Design the pin that locks a lifter's turning block to its frame. It drops into 25 mm holes in a 10 mm steel plate; the block starts 15 mm above the plate and guides the pin in a 25 mm bore, 52 mm deep, under a roof 8 mm thick with a 12.2 mm hole. Heights count from the plate's underside. A 6 mm cross pin at 95 mm joins the pin to a cam on the roof, which lifts it by 16 mm, and by a little more in passing. A coil spring, 17.2 mm inside and 20 outside, pushes down from the roof, and a 5 mm key pin at 35 mm, parallel to the cross pin, reaches 2.5 mm into the bore to stop it from turning. The side load at the plate is 2 kN, and 400 a year are needed.

The bore and the holes give a 25 mm pin, the roof a 12 mm stem, so this is a stepped part turned from 42CrMo4. The body is 24.8 mm across and slides in the block. The nose, 11 mm long, is 24.4 with a 1 mm chamfer, so that it finds its hole although plate and block are made separately. The nose is hardened because it drags over the plate when the cam is thrown back between holes; held up by the cam, it clears the plate by 6 mm.

With 2 kN at mid-plate, 20 mm below the block, the body bends with 40 N m, about 30 MPa. The stem has more to bear. With 0.2 mm of play at both guides, it meets the top of the roof's hole, 60 mm above the block's underside, before the body's upper end meets the bore. That puts 667 N on the stem and 27 N m on its root, 40 mm lower: about 160 MPa, still far below the 650 MPa or more at which 42CrMo4 yields when quenched and tempered, as it must be here.

The shoulder at 45 mm carries the spring and leaves it 32 mm, or 16 when the pin is lifted. A 1 mm fillet eases the step to the stem. The stem ends at 102 mm, 7 above the cross hole. A 6 mm keyway, open at the shoulder, runs down far enough for the key to pass the full lift.

CAD program (CadQuery, mm):

```python
"""Index pin."""

import cadquery as cq

TUBE = 50
FRAME_Z = 85
FRAME_LOW = FRAME_Z - TUBE / 2
PLATE_T = 10
PLATE_TOP = FRAME_LOW + PLATE_T
INDEX_D = 25
COLLAR_T = 13
BUSH_FLANGE_T = 2
BLOCK = 60
BLOCK_LOW = PLATE_TOP + COLLAR_T + BUSH_FLANGE_T
BLOCK_TOP = BLOCK_LOW + BLOCK
KEY_W, KEY_DEPTH = 6, 3
LEAD, ROOT_R, TOOL_R = 0.5, 1, 0.5
INDEX_PLAY = 0.2
INDEX_BODY = 45
INDEX_STEM_D = 12
INDEX_NOSE, INDEX_NOSE_PLAY = 11, 0.6
INDEX_KEYWAY_END = 15
CAM_LOW = 10
CAM_PIN_D = 6
CAM_Z = BLOCK_TOP + CAM_LOW
INDEX_OVER_PIN = 7

cross = CAM_Z - FRAME_LOW
top = cross + INDEX_OVER_PIN
nose_r = (INDEX_D - INDEX_NOSE_PLAY) / 2
body_r = (INDEX_D - INDEX_PLAY) / 2
stem_r = INDEX_STEM_D / 2

pin = (
    cq.Workplane("XZ")
    .moveTo(0, 0)
    .lineTo(nose_r - 1, 0)
    .lineTo(nose_r, 1)
    .lineTo(nose_r, INDEX_NOSE)
    .lineTo(body_r, INDEX_NOSE)
    .lineTo(body_r, INDEX_BODY - LEAD)
    .lineTo(body_r - LEAD, INDEX_BODY)
    .lineTo(stem_r + ROOT_R, INDEX_BODY)
    .tangentArcPoint((stem_r, INDEX_BODY + ROOT_R), relative=False)
    .lineTo(stem_r, top - LEAD)
    .lineTo(stem_r - LEAD, top)
    .lineTo(0, top)
    .close()
    .revolve(360, (0, 0), (0, 1))
)

cross_hole = (
    cq.Workplane("XZ", origin=(0, 0, cross))
    .circle((CAM_PIN_D + 0.1) / 2)
    .extrude(INDEX_STEM_D, both=True)
)

keyway = (
    cq.Workplane("XZ", origin=(0, INDEX_D / 2, INDEX_BODY))
    .slot2D(2 * (INDEX_BODY - INDEX_KEYWAY_END) + KEY_W, KEY_W, 90)
    .extrude(KEY_DEPTH)
    .faces("<Y")
    .edges()
    .fillet(TOOL_R)
)

result = pin.cut(cross_hole).cut(keyway)
```
